Cable of 6 to 14 mm has to be held in a plug against an 80 N pull and against twist. This part does the holding, at 300,000 plugs a year.

It sits in a neck of 27.2 mm bore and is pushed forward along the axis with up to 500 N. Datum: the part's rear face, x forward. The push comes through eight posts between radii of 11.1 and 12.7 mm. A soft seal, 23 mm across, plugs 3 mm deep into the rear bore, with 0.2 mm of squeeze on the radius. Ahead, the neck narrows as a cone, 25° to the axis, from 27.2 to 14.6 mm diameter. The cone starts at x 20.9 with the part fully back, and at x 8.9 after 12 mm of travel. Four ribs in the neck, 1.6 mm wide, start 2.5 mm behind the cone and run on into it. They reach in to radius 11.1 and are there to stop rotation. Once released, it must let go of the cable.

The cone's thrust is turned into grip by fingers that bend inwards. Acetal lets them spring back when the push ends, and they are moulded open.

Eight fingers, 1.4 mm thick, grow from a ring 3 mm long. The ribs stand in four of the gaps between them. The jaws leave 14.4 mm open. The gaps widen from 3 mm at the root to 4.5 mm at the tip, so the jaws can close to about 5 mm before they touch. On 6 mm cable each jaw moves in 4.6 mm, a strain of roughly 2.5% if the finger is taken as a flat strip.

The jaw's face has three steps, 0.4 mm high and 2 mm long, an 11° slope. It lies flat on the sheath when the finger has bent that far, and the steps bite.

With friction of 0.2, 500 N gives some 680 N on about 100 mm² of jaw. That holds an estimated 136 N, to be tested.

The model, in CadQuery:

```python
"""Collet. The funnel presses over the middle of each jaw, whose stepped face then lies flat on the sheath."""

from math import radians, tan
import cadquery as cq

DRAFT = 0.6
SLOPE = tan(radians(DRAFT))
PLAY = 0.2
NECK_R = 16
NECK_BORE_R = 13.6
CABLE_R, RING_R, RING_L = 7.2, NECK_BORE_R - PLAY, 3
FINGERS, FINGER_R, FINGER_T = 8, 12.5, 1.4
JAW_X, JAW_L, JAW_STEPS, JAW_BITE = 19.5, 6, 3, 0.4
GAP_ROOT, GAP_JAW, GAP_TIP = 3, 3.3, 4.5  # the jaws close to a ring of 5
COLLET_L = JAW_X + JAW_L
COLLET_BORE_R = FINGER_R - FINGER_T + JAW_X * SLOPE


def outline(*corners):
    """A polygon; a third number rounds that corner."""
    points = [corner[:2] for corner in corners]
    sketch = cq.Sketch().polygon(points + points[:1])
    for x, y, *radius in corners:
        if radius:
            sketch = sketch.reset().vertices(cq.selectors.NearestToPointSelector((x, y, 0))).fillet(*radius)
    return sketch.reset()


heel = JAW_X + JAW_L / 2
steps = [(JAW_X + (n + end) * JAW_L / JAW_STEPS, CABLE_R + n * JAW_BITE) for n in range(JAW_STEPS) for end in (0, 1)]

# half section (x, radius), revolved about X
section = outline(
    (0, COLLET_BORE_R),
    (0, RING_R),
    (RING_L - 1, RING_R - 0.05),
    (RING_L, FINGER_R + (heel - RING_L) * SLOPE),
    (heel, FINGER_R, 1),
    (COLLET_L, FINGER_R - 1.8, 0.4),
    *reversed(steps),
    (JAW_X - 2, FINGER_R - FINGER_T, 1),
)
collet = cq.Workplane("XY").placeSketch(section).revolve(360, (0, 0, 0), (1, 0, 0))

# gaps between the fingers
gap = outline(
    (JAW_X, GAP_JAW / 2),
    (COLLET_L, GAP_TIP / 2),
    (COLLET_L, -GAP_TIP / 2),
    (JAW_X, -GAP_JAW / 2),
    (RING_L, -GAP_ROOT / 2, 0.8),
    (RING_L, GAP_ROOT / 2, 0.8),
)
slot = cq.Workplane("XY").placeSketch(gap).extrude(NECK_R)
for i in range(FINGERS):
    collet = collet.cut(slot.rotate((0, 0, 0), (1, 0, 0), (i + 0.5) * 360 / FINGERS))

result = collet
```
